- Carries a steered rear wheel of a forklift on a fixed stub axle. 300 a year.
- Datum: back face of the inner bearing's cone; z runs outward.
- Bearings: two taper rollers 50 x 90 x 21.75, cone backs at z = 0 and 90, widths toward each other.
- Shaft seal 70 x 90 x 10 at z = -12 to -2. The axle nut, 70 across, ends at z = 101.
- A push-in cap for a 90 bore closes the outer end.
- The wheel's disc has a 116.4 centre hole and seats at z = 71. Six M12 x 25 bolts on a 155 circle hold it, and its thickness is 10.
- Load: 14 kN upright at z = 70, with 4 kN sideways at the tyre's 228 radius.
- Room: 230 diameter inside the rim; the knuckle begins at z = -35.
- Wet floors and dust.

Everything here is round about one axis, so the hub is turned from C45, then drilled and tapped in a jig.

Both bearing cups sit in 89.95 mm bores, 0.05 mm tight. A 79 mm bore between them leaves the shoulders they press against. The same bore size runs out to both ends, so seal and cap need no further diameter. The barrel is 116 mm outside, which leaves a 13 mm wall round the cups and centres the wheel disc.

The flange is 190 mm across and 16 mm thick, with its face at z = 71. The bolts engage 15 mm, or 1.25 diameters. The side force makes 4 x 0.228 = 0.9 kN m; with the wheel's offset I take 1.0. At the flange root that is 95 N/mm at the worst point, acting 19.5 mm from the bolts: about 43 MPa in bending.

The part in FreeCAD (millimetres):

```python
"""Rear hub."""

import math
import FreeCAD as App
import Part
from FreeCAD import Vector

STEER_CUP_SEAT = 89.95
BEARING_30210 = (50, 90, 21.75, 20, 17, 1.5, 9.4, 14.12, -127.99, 143.474)
CONE_SPAN = 90
BOSS_D = 116
REAR_BOLT_CIRCLE = 155


def polar(r, degrees):
    return r * math.cos(math.radians(degrees)), r * math.sin(math.radians(degrees))


def circle_of(d, count):
    return [polar(d / 2, 360 * k / count) for k in range(count)]


def chamfered(section):
    points, corners = [Vector(c[0] / 2, 0, c[1]) for c in section], []
    for k, (p, c) in enumerate(zip(points, section)):
        if len(c) > 2:
            for q in (points[k - 1], points[(k + 1) % len(points)]):
                corners.append(p + (q - p).normalize() * c[2])
        else:
            corners.append(p)
    return corners


def turned(section):
    """A section of (diameter, z) or (diameter, z, chamfer), revolved about z."""
    corners = chamfered(section)
    face = Part.Face(Part.makePolygon(corners + corners[:1]))
    return face.revolve(Vector(0, 0, 0), Vector(0, 0, 1), 360)


REAR_WHEEL_BOLTS = circle_of(REAR_BOLT_CIRCLE, 6)


def bearing_room(seat, shoulder, width):
    """The bores for a seal and two cups; z = 0 at the inner cone's back."""
    return [(seat, CONE_SPAN + 17, 1), (seat, CONE_SPAN - width), (shoulder, CONE_SPAN - width), (shoulder, width), (seat, width), (seat, -12, 1)]


hub = turned([(BOSS_D, -12, 1), (BOSS_D, 55), (190, 55, 1), (190, 71, 1), (BOSS_D, 71), (BOSS_D, CONE_SPAN + 17, 1), *bearing_room(STEER_CUP_SEAT, 79, BEARING_30210[2])])
hub = hub.cut([Part.makeCylinder(12 / 2, 18, Vector(x, y, 54)) for x, y in REAR_WHEEL_BOLTS])

result = hub
Part.show(result)
```
